One of the panels round a robot's waist also holds the main power switch. Heights count from the floor plate's top, radii from the body's axis.

- It closes the gap between two limbs at −30° and +30°, and must leave them free within 7° of their centre lines.
- It stands on the floor plate, radius 90 mm. Two 2.9 mm tapping screws come up through that plate at radius 84.5 mm, at ±7.5°.
- The deck above has a radius of 87.5 mm and lies 37 to 40 mm up; a cover rests on it.
- Switch: snap-in, 15 mm hole, 16.6 mm bezel, made for a flat 1.8 mm wall, centred 26 mm up at −9°. It reaches 18 mm inward.
- The panel comes off a few times a year, to reach plugs behind it.
- Load: a thumb on the switch. Indoors, dry.
- 5 a year.

A curved wall with bosses and a flat seat is one printed piece in PA12; at five a year a mould would never pay.

The wall is 2 mm thick, from radius 88 to 90 mm, flush with the floor plate and 0.5 mm clear of the deck. It spans 44°, which leaves 8° to each limb's centre line. It is 39.5 mm high, so it ends 0.5 mm under the cover and slides out sideways once its screws are undone.

The snap-in switch needs a flat wall, and this one is curved. A 20 mm disc makes a flat seat outside, and a 19 mm recess behind it trims the wall to the 1.8 mm that the switch's wings grip. The two screw bosses are 8 mm across and 9 mm high, with 2.3 mm holes in which the screws cut their own thread. They end well below the switch.

The model, in build123d:

```python
"""Switch panel. Its z = 0 lies 20 mm above the floor plate's top."""

import math
from build123d import *

BODY_T = 3
LOWER_R = 90
FLOOR, CEILING = -20, 17
RIM = CEILING + BODY_T
PANEL_ARC, PANEL_T = 44, 2
PANEL_BOSS_R, PANEL_BOSS_ANGLE = 84.5, 7.5
SWITCH_ANGLE = -9
SWITCH_Z = 6
SWITCH_HOLE = 15
DOWN = (Align.CENTER, Align.CENTER, Align.MAX)
CUT = Mode.SUBTRACT


def polar(radius, angle):
    return radius * math.cos(math.radians(angle)), radius * math.sin(math.radians(angle))


def make_waist_panel():
    with BuildPart() as panel:
        with BuildSketch(Plane.XZ.rotated((0, 0, -PANEL_ARC / 2))):
            with Locations((LOWER_R - PANEL_T, FLOOR)):
                Rectangle(PANEL_T, RIM - FLOOR - 0.5, align=Align.MIN)
        revolve(axis=Axis.Z, revolution_arc=PANEL_ARC)
        with BuildSketch(Plane.XY.offset(FLOOR)):
            with Locations(*[polar(PANEL_BOSS_R, side * PANEL_BOSS_ANGLE) for side in (-1, 1)]):
                Circle(4)
                Circle(1.15, mode=CUT)
        extrude(amount=9)
    return panel.part


def switch_seat():
    return Rot(0, 0, SWITCH_ANGLE) * Pos(LOWER_R + 0.2, 0, SWITCH_Z) * Plane.YZ.location


with BuildPart() as panel:
    add(make_waist_panel())
    with Locations(switch_seat()):
        Cylinder(SWITCH_HOLE / 2 + 2.5, PANEL_T, align=DOWN)  # a flat seat
        Cylinder(SWITCH_HOLE / 2, 8, mode=CUT)
        with Locations((0, 0, -PANEL_T + 0.2)):
            Cylinder(SWITCH_HOLE / 2 + 2, 2, align=DOWN, mode=CUT)

result = panel.part
```
